Rear half of a contactor, for its magnet and coil. Sizes are in mm from the middle of its underside, which sits on a 2.5 plate with 3.5x13 screws through it at (22, 20) and (-22, -20).

A 24x50 core lies on foam squeezed to 2; its shading rings reach y ±26.3. The 44x33.5 bobbin ends at height 36.5.

There the 67x58 front half meets it. Two 8 mm posts at (-2.5, ±37.5), drilled for 3.5 screws, end at height 48; a spring resists the last 11.5 of closing.

Flush with the joint lie a 5x1 coil strap on x -26, with M3 screws at y ±37.5, and a 4.8x0.8 tab that leaves at (23, -29).

Once both halves are closed, a hex key from behind must still reach screws at x -11, 6 and 23, y 31.

The coil's fuse opens at 130 °C. 40,000 a year.

This half must insulate, stand beside a hot coil and line up the front half against a spring. It is injection moulded in flame-retardant PBT with 30 % glass, with walls of 2.5.

- **Core pocket 24.3 x 50.3:** above it the end walls thin to about 1.8, which leaves the shading rings 0.8 of air.
- **Short box, long ledge:** the box is 58 long, and a ledge 3 thick at its top reaches 87. The screws at y 31 so lie outside the box, and three 4.5 square holes in the ledge let the key through.
- **Sockets 12 deep:** they catch the posts 0.5 before the spring starts to push. Each has a 2.5 floor for its screw, whose head sits in a recess below.
- **Foot bosses:** they end at height 10.5, which is the 13 screw less 2.5 of plate.
- **Terminal beds:** 1 and 0.8 deep, they keep strap and tab flush so that the halves close. A 12 wide opening in the ledge gives the tab's connector room.

The part in build123d (millimetres):

```python
"""Base."""

from build123d import *

DRAFT = 0.5
WALL = 2.5
BODY_W = 67
BODY_L = 58
DECK_L = 87
POLE_XS = (-11, 6, 23)
POLE_W = 14
AUX_X = -26
COIL_SCREW_Y = 37.5
PLAY = 0.3
SPLIT_Z = 36.5
LEDGE_T = 3
POSTS, POST_D, POST_Z, SOCKET_Z = [(-2.5, 37.5), (-2.5, -37.5)], 8, 48, 60
FEET = [(22, 20), (-22, -20)]
PILOT_D = 2.9
SCREW_HOLE = 3.8
INSERT_L = 4
STACK = 24
CORE_L = 50
COIL_Z = 12.5
STRAP_W, STRAP_T, STRAP_PAD = 5, 1, (8, 9)
BLADE_W = 4.8
BLADE_T = 0.8
KEYHOLE = (4.5, 4.5)
KEYHOLE_Y = (BODY_L + KEYHOLE[1]) / 2
O = [(0, 0)]


def both_ends(xs, y):
    return [(x, s * y) for x in xs for s in (-1, 1)]


def pad(spots, size, start, end, draft=0, r=0, on=Plane.XY, mode=Mode.ADD):
    """Sketches a circle (one size) or a rectangle (two sizes) at each spot, and extrudes it from start to end."""
    with BuildSketch(on.offset(start), mode=Mode.PRIVATE) as outline, Locations(*spots):
        if not isinstance(size, tuple):
            Circle(size / 2)
        elif r:
            RectangleRounded(*size, r)
        else:
            Rectangle(*size)
    extrude(outline.sketch, end - start, taper=draft, mode=mode)


def cut(*sizes, **options):
    pad(*sizes, mode=Mode.SUBTRACT, **options)


with BuildPart() as base:
    pad(O, (BODY_W, BODY_L), SPLIT_Z - LEDGE_T, 0, DRAFT, r=2)
    pad(O, (BODY_W, DECK_L), SPLIT_Z - LEDGE_T, SPLIT_Z, DRAFT, r=2)
    cut(O, (BODY_W - 2 * WALL, BODY_L - 2 * WALL), SPLIT_Z, WALL, DRAFT, r=1)
    cut(O, (STACK + 6, CORE_L + 4.5), SPLIT_Z, COIL_Z, DRAFT)  # room for the shading rings
    pad(O, (STACK + 4, CORE_L + 4), WALL, COIL_Z - 3, DRAFT)  # seat of the core
    cut(O, (STACK + PLAY, CORE_L + PLAY), WALL, COIL_Z, -DRAFT)
    pad(FEET, 8, WALL, COIL_Z - 2, DRAFT)
    cut(FEET, PILOT_D, COIL_Z - 2, 0, DRAFT)
    pad(POSTS, 11, SPLIT_Z, SOCKET_Z, DRAFT)  # these lead the housing's posts in before the spring bears, and seat its screws
    cut(POSTS, POST_D - 0.1, POST_Z, SOCKET_Z, -DRAFT)
    cut(POSTS, 7.4, SPLIT_Z - LEDGE_T, POST_Z - WALL, DRAFT)
    cut(POSTS, SCREW_HOLE, POST_Z - WALL, POST_Z)
    cut([(x, KEYHOLE_Y) for x in POLE_XS], KEYHOLE, SPLIT_Z - LEDGE_T, SPLIT_Z)
    # Beds of the coil's two terminals
    cut([(AUX_X, 0)], (STRAP_W + PLAY, 2 * COIL_SCREW_Y), SPLIT_Z - STRAP_T, SPLIT_Z)
    cut(both_ends([AUX_X], COIL_SCREW_Y), tuple(s + PLAY for s in STRAP_PAD), SPLIT_Z - STRAP_T, SPLIT_Z, r=1)
    pad(both_ends([AUX_X], COIL_SCREW_Y), 8, SPLIT_Z - LEDGE_T, SPLIT_Z - STRAP_T - INSERT_L - WALL, DRAFT)
    cut(both_ends([AUX_X], COIL_SCREW_Y), 4, SPLIT_Z - STRAP_T, SPLIT_Z - STRAP_T - INSERT_L - 1, DRAFT)
    cut([(POLE_XS[2], -BODY_L / 2)], (BLADE_W + PLAY, 4 * WALL), SPLIT_Z - BLADE_T, SPLIT_Z)
    cut([(POLE_XS[2], -DECK_L / 2)], (POLE_W - 2, DECK_L - BODY_L), SPLIT_Z - LEDGE_T, SPLIT_Z, -DRAFT)

result = base.part
```
